- Closes the cell bay under a small floor toy and keeps three AAA cells (34 g together) in when it falls 0.8 m onto wood. It opens only with a tool.
- Datum: floor under the toy's centre; x rearward, z up, mm.
- Opening in the toy's floor: 49.8 along x, 32.8 along y, centred; the floor spans z 5.5–7.
- Rear edge: two slots 6.4 wide at y ±5.2 pass through the wall at x 24.9–26.2, up to z 8.5. Behind it, the floor's top is free.
- Front edge: a round-ended recess 7.2 wide, centred on x −29.6, y 0, up to z 8.3, where an M2 brass insert starts.
- Cells: up to Ø10.5 × 44.5 along x, at y 0 and ±10.8, axes at z 12.1. Contact plates at both ends reach down to z 8.8. In the bay's four corners, beyond x ±23.1 and y ±14.4, plastic lips reach down to z 6.8.
- Nothing may stand below z 5.5.
- 100,000 a year.

In a fall the cells hit the cover from inside. A flat plate would bow and draw its rear tabs out of their slots, so stiffness decides the shape.

The plate is 1.3 mm ABS. Two 1.1 mm ribs stand in the valleys between the cells, up to z 9.8 over the middle 44 mm. They raise the section's second moment from about 6 to 37 mm⁴. Their ends drop to z 8.3, below the contacts.

At the rear, two tabs 6 mm wide hook 1.4 mm over the toy's floor. In front, a round ear takes one M2 screw, whose head lies in a 4.6 mm recess, 1.6 mm deep, so it does not drag. A cross rib leads the cells' load to that ear. The edges leave 0.2 mm all round.

Injection moulding forms tabs, ribs and ear in one piece.

The part in build123d (millimetres):

```python
"""Battery cover. Two tabs hook over the floor at the rear; the screw's head lies sunk in the ear in front"""

from math import radians, tan
from build123d import *

DRAFT = 0.5  # degrees, on ribs and hidden walls
THIN_WALL = 1.2
ROOT_R = 0.4
SIDES = (-1, 1)
LEAD_IN = 0.3
FLOOR_Z = (5.5, 7)
BAY_X = 24.9
BAY_Y = 16.4
BAY_WALL = 1.3
CELL_PITCH = 10.8
CLEAR_D = 2.2
HEAD_ROOM_D = 4.6
COVER_T, COVER_GAP, COVER_RIB_L, TAB_Y, TAB_W, TAB_T, TAB_HOOK = 1.3, 0.2, 27.6, 5.2, 6, 1.3, 1.4
COVER_SPINE_T, COVER_SPINE_L, COVER_SPINE_TOP = 1.1, 44, 9.8  # the cover's two ribs between the cells, and their high part
EAR_X = -29.6
EAR_D = 6.8
EAR_TOP = 8.3


def about(middle, width):
    return middle - width / 2, middle + width / 2


def pad(x, y, z, draft=DRAFT, mode=Mode.ADD, on=Plane.XY):
    """A block with that outline at z[0], which narrows by the draft toward z[1]."""
    foot = Plane(on.from_local_coords((sum(x) / 2, sum(y) / 2, z[0])), on.x_dir, on.z_dir * (z[1] - z[0]))
    with BuildSketch(foot) as outline:
        Rectangle(abs(x[1] - x[0]), abs(y[1] - y[0]))
    return extrude(outline.sketch, abs(z[1] - z[0]), taper=draft, mode=mode)


def post(at, d, z, draft=DRAFT, mode=Mode.ADD):
    """A round post or hole of diameter d at z[0], which narrows by the draft toward z[1]."""
    end_r = d / 2 - abs(z[1] - z[0]) * tan(radians(draft))
    with BuildSketch(Plane((*at, 0), (1, 0, 0), (0, -1, 0))) as half:
        Polygon((0, z[0]), (d / 2, z[0]), (end_r, z[1]), (0, z[1]), align=None)
    return revolve(half.sketch, Axis((*at, 0), (0, 0, 1)), mode=mode)


EAR = (EAR_X, 0)


def ear_outline(d, z, start):
    """The round-ended tongue at the cover's screw, from x = start."""
    with BuildSketch(Plane.XY.offset(z)) as outline:
        with Locations(EAR):
            Circle(d / 2)
            Rectangle(start - EAR_X, d, align=(Align.MIN, Align.CENTER))
    return outline.sketch


under, top = FLOOR_Z
x, y, hook = BAY_X - COVER_GAP, BAY_Y - COVER_GAP, BAY_X + BAY_WALL
with BuildPart() as cover:
    pad((-x, x), (-y, y), (under, under + COVER_T), 1)
    fillet(cover.edges().filter_by(lambda e: abs(e.tangent_at().Z) > 0.9), 0.6)
    extrude(ear_outline(EAR_D, under, 1 - x), EAR_TOP - under)
    pad((0.1 - x, THIN_WALL - x), about(0, COVER_RIB_L), (under + COVER_T, EAR_TOP), 1)  # leads the cells' weight to the ear
    fillet(cover.edges().filter_by(Axis.Y).filter_by(lambda e: (e.center() - Vector(THIN_WALL - x, 0, under + COVER_T)).length < 0.01), ROOT_R)
    post(EAR, HEAD_ROOM_D, (under, EAR_TOP - THIN_WALL), 1, Mode.SUBTRACT)
    post(EAR, CLEAR_D, (under, EAR_TOP), 0, Mode.SUBTRACT)
    with BuildSketch(*(Plane.XZ.offset(side * TAB_Y) for side in SIDES)):
        Polygon((x - 0.5, under), (hook - 0.3, under), (hook - 0.3, top + 0.05), (hook + TAB_HOOK, top + 0.05), (hook + TAB_HOOK, top + TAB_T - 0.25),
                (hook + TAB_HOOK - LEAD_IN, top + TAB_T + 0.05), (x, top + TAB_T + 0.05), (x, under + COVER_T), (x - 0.5, under + COVER_T), align=None)
    extrude(amount=TAB_W / 2, both=True)
    # In a fall these ribs keep the cover from bowing under the cells, which would draw its tabs out; their ends pass under the contacts.
    for side in SIDES:
        for span, height in (((1 - x, x + 0.5), EAR_TOP), (about(0, COVER_SPINE_L), COVER_SPINE_TOP)):
            pad(span, about(side * CELL_PITCH / 2, COVER_SPINE_T), (under + COVER_T, height))
    roots = cover.edges().filter_by(Axis.X).filter_by_position(Axis.Z, under + COVER_T - 0.01, under + COVER_T + 0.01)
    fillet(roots.filter_by(lambda e: e.length > COVER_SPINE_L and abs(e.center().Y) < CELL_PITCH), ROOT_R)

result = cover.part
```
